- Closes the opening in a machine's front plate when its drawer is shut, and takes the operator's pull of 30 N from the handle to the drawer.
- Datum: the middle of the opening's lower edge, in the plate's front face; x right, y up, z outward.
- Opening: 150 wide, 119 high, and open below, since the plate itself ends at y 0. The face should lie flush at z 0.
- The drawer's flat front stands at z −10. It spans x ±64 from y 7 to 17.5, and on both sides rises to y 37 beyond x 30, and to y 41 between x 32 and 41.5. It has 3.4 holes at x ±30 and ±50, y 12.
- The handle's foot, 80 × 13, lies on the face, centred at y 12, with M3 threads at x ±30.
- Visible, indoors, wiped clean. 1,500 a year.

The face must bridge 10 mm to the drawer and look clean, which suits an ABS moulding parted at its back rim. At 147 × 118 mm it leaves 1.5 mm at each side and 1 mm above. The side gap has to exceed the play: the drawer can shift 0.6 mm sideways in its runners and their guides, and the front has 0.16 mm of play at each peg. The pegs are 100 mm apart and 106 mm below the top edge, so the front can tilt on them and its upper corners shift up to 0.4 mm more. That makes 1.0 mm, and leaves 0.5 mm free. With a gap of 0.5 mm the rim could catch the plate by 0.5 mm as the drawer shuts, and a front of 148 mm would have nothing to spare.

- **Shell:** the front wall is 2.2 mm thick with a 5 mm deep rim. A field of 117 × 84 mm is sunk 0.3 mm into the face, and leaves 1.9 mm of wall behind it. It begins at y 20, since the handle's foot reaches y 18.5. A field from y 16 would leave a slit 0.3 mm high and 2.5 mm deep under the foot, which gathers dirt.
- **Ribs:** six upright ribs at x ±38, ±50 and ±60 reach back to the drawer, where it has material to meet them. Above y 44 they run out toward the top edge. They are 1.1 mm thick. That is 50% of the 2.2 mm wall and 58% of the 1.9 mm behind the field, within the usual 60% for ABS. At 1.3 mm they would be 68% of the thinner wall, and those at x ±38 and ±50 might show there as sink marks.
- **Pull:** two bosses at x ±30 let the handle's screws pass through from inside the drawer. The screws clamp handle, front and drawer together, so the 30 N pull goes straight into the drawer and no thread is cut in plastic.
- **Location:** tapered pegs at x ±50 enter the drawer's outer holes. Each is a cross of two blades as thick as the ribs, and one blade carries on the rib behind it. Solid pegs would be 3.4 mm thick where they meet the 2.2 mm wall, and would leave sink marks in the open face, since the handle ends at x ±40.

The part in CadQuery (millimetres):

```python
"""Drawer front."""

import math
import cadquery as cq

UNDERSIDE = 7  # height of the front's lower edge above the table; HANDLE_Z and FRONT_FIELD_Z count from the table too
M3_CLEAR = 3.4
PICKER_Y = -66
BOSS_D = 5.8
RUNNER_TRAVEL, DRAWER_TRAVEL = 159, 120
BIN_Y = PICKER_Y + RUNNER_TRAVEL + DRAWER_TRAVEL
WALL, DRAFT = 2.2, 1
SLOPE = math.tan(math.radians(DRAFT))
DRAWER_FRONT_Y = -203
FRONT_BLOCK_TOP = 44
FRONT_W, FRONT_H, FRONT_T, FRONT_FIELD, FRONT_FIELD_Z = 147, 118, 5, (117, 84), 69
FRONT_PEG_X, HANDLE_SCREW_X, HANDLE_Z = 50, 30, 19
FRONT_RIB_X, FRONT_RIB_T = (38, FRONT_PEG_X, 60), 1.1
SIDES = (-1, 1)


def drafted(x0, x1, y0, y1, z0, z1, inset=0, slope=SLOPE):
    """A block that narrows from z0 toward z1, so far inside the given limits."""
    width, height = x1 - x0 - 2 * inset, y1 - y0 - 2 * inset
    lean = 2 * slope * abs(z1 - z0)
    return (
        cq.Workplane("XY", origin=((x0 + x1) / 2, (y0 + y1) / 2, z0))
        .rect(width, height)
        .workplane(offset=z1 - z0)
        .rect(width - lean, height - lean)
        .loft(ruled=True)
    )


FRONT_SPOTS = [(s * x, HANDLE_Z) for x in (FRONT_PEG_X, HANDLE_SCREW_X) for s in SIDES]


def front_room():
    """The hollow in the back of the drawer front."""
    return drafted(-FRONT_W / 2, FRONT_W / 2, 0, FRONT_H, -FRONT_T, -WALL, WALL)


back, screw_y = -(BIN_Y + DRAWER_FRONT_Y), HANDLE_Z - UNDERSIDE
field_w, field_h = FRONT_FIELD
field_y = FRONT_FIELD_Z - UNDERSIDE

panel = (
    drafted(-FRONT_W / 2, FRONT_W / 2, 0, FRONT_H, -FRONT_T, 0)
    .faces(">Z")
    .edges()
    .fillet(0.6)
)
panel = panel.cut(
    drafted(
        -field_w / 2, field_w / 2, field_y - field_h / 2, field_y + field_h / 2,
        0, -0.3, slope=math.tan(math.radians(30)),
    )
)
panel = panel.cut(front_room())

for x in [s * x for x in FRONT_RIB_X for s in SIDES]:  # ribs that bear on the drawer, and run out toward the top
    panel = panel.union(
        drafted(x - FRONT_RIB_T / 2, x + FRONT_RIB_T / 2, screw_y - 5, FRONT_H - 8, -1.5, back)
    )
panel = panel.cut(
    cq.Workplane("YZ")
    .polyline([(FRONT_BLOCK_TOP, back), (FRONT_H, back), (FRONT_H, -FRONT_T)])
    .close()
    .extrude(FRONT_W / 2, both=True)
)

for x, _ in FRONT_SPOTS[:2]:  # pegs that enter the drawer: crosses of two blades; the upright one lies 0.02 inside the rib's faces
    for half_x, half_y in ((1.64, FRONT_RIB_T / 2), (FRONT_RIB_T / 2 - 0.02, 1.64)):
        panel = panel.union(
            drafted(x - half_x, x + half_x, screw_y - half_y, screw_y + half_y, -1.5, back - WALL)
        )

for x, _ in FRONT_SPOTS[2:]:
    boss = cq.Solid.makeCone(BOSS_D / 2, BOSS_D / 2 + 0.15, -back - 1.5, cq.Vector(x, screw_y, back))
    panel = panel.union(cq.Workplane(obj=boss))
panel = panel.cut(
    cq.Workplane("XY")
    .pushPoints([(x, screw_y) for x, _ in FRONT_SPOTS[2:]])
    .circle(M3_CLEAR / 2)
    .extrude(-back, both=True)
)

result = panel
```
